Two thyristors in one module become an AC switch when two of its terminals are joined. Make that joint and carry the current on to a busbar: 300 A in all, each terminal taking alternate half waves.

Origin: the middle terminal's centre, on its top face. The terminals are M10, at (0, 0) and (0, 50). The busbar, 40 mm wide, runs along y at x=45 and lies on top of your piece, ending at y=65. Its two 13.5 mm holes for M12 bolts are at (45, 5) and (45, 45).

A fuse holder's foot is screwed down at (7, 25) and needs an M4 thread.

Another live bar ends at y=-23, so keep 5.5 mm from it. Gate wires rise at y=72; stay below y=68. An insulating barrier is lowered in afterwards, and its foot must pass you at x=67.

Yearly need: 3,000.

All the joints lie in one plane, so a flat copper plate does it without a bend. It is cut from 5 mm plate, tumbled and tinned, which needs no tool of its own.

The outline is 80 × 80 mm. It reaches 15 mm past the M10 centres and 20 mm past the M12 centres, so its right edge lines up with the busbar's and the whole width of the bar makes contact. The front edge at y=-15 stays 8 mm from the other live bar. The rear edge at y=65 ends with the busbar, ahead of the gate wires.

Across the two M12 holes, (80 - 27) × 5 = 265 mm² remain: 300 / 265 = 1.1 A/mm². The plate therefore adds little heat beside the thyristors.

Holes are 11 mm for M10 and 13.5 mm for M12. The fuse screw gets an M4 thread cut through the plate, where 5 mm gives seven turns. Corners are rounded to 3 mm.

The part in FreeCAD (millimetres):

```python
"""Link. Joins module terminals 2 and 3, which makes the pair anti-parallel, and reaches under the grid bar."""

import FreeCAD as App
import Part
from FreeCAD import Vector

CLEAR = {2.5: 2.9, 3: 3.4, 4: 4.5, 5: 5.5, 6: 6.6, 8: 8.4, 10: 11, 12: 13.5}
PHASE_PITCH = 130
BAR_W = 40
BAR_T = 5
BAR_CORNER = 3
END_W = 30
END_L = 15
MODULE_PITCH = 50
MODULE_SHIFT, MODULE_Y = 20, 255  # the module's middle: to the right of the load cable terminal on the unit's front panel, and back from that panel's face
LINK_REACH = PHASE_PITCH / 2 - MODULE_SHIFT
LINK_L = MODULE_PITCH + 2 * END_L
GRID_BAR_END = MODULE_Y + MODULE_PITCH + END_L
LAP_Y = (GRID_BAR_END - 60, GRID_BAR_END - 20)  # bar end 40: holes 13.5, 20 from the end and 40 on
GRID_TAP_AT = (7, 25)


def pierce(shape, places, d, depth):
    """Holes from the face at each place into the metal."""
    return shape.cut([Part.makeCylinder(d / 2, depth, place, Vector(0, 0, -1)) for place in places])


link = Part.makeBox(END_W / 2 + LINK_REACH + BAR_W / 2, LINK_L, BAR_T, Vector(-END_W / 2, -END_L, 0))
corners = [e for e in link.Edges if abs(e.CenterOfMass.z - BAR_T / 2) < 1e-6]
link = link.makeFillet(BAR_CORNER, corners)
link = pierce(link, [Vector(0, y, BAR_T) for y in (0, MODULE_PITCH)], CLEAR[10], BAR_T)
link = pierce(link, [Vector(LINK_REACH, y - MODULE_Y, BAR_T) for y in LAP_Y], CLEAR[12], BAR_T)
link = pierce(link, [Vector(*GRID_TAP_AT, BAR_T)], 4, BAR_T)

result = link
Part.show(result)
```
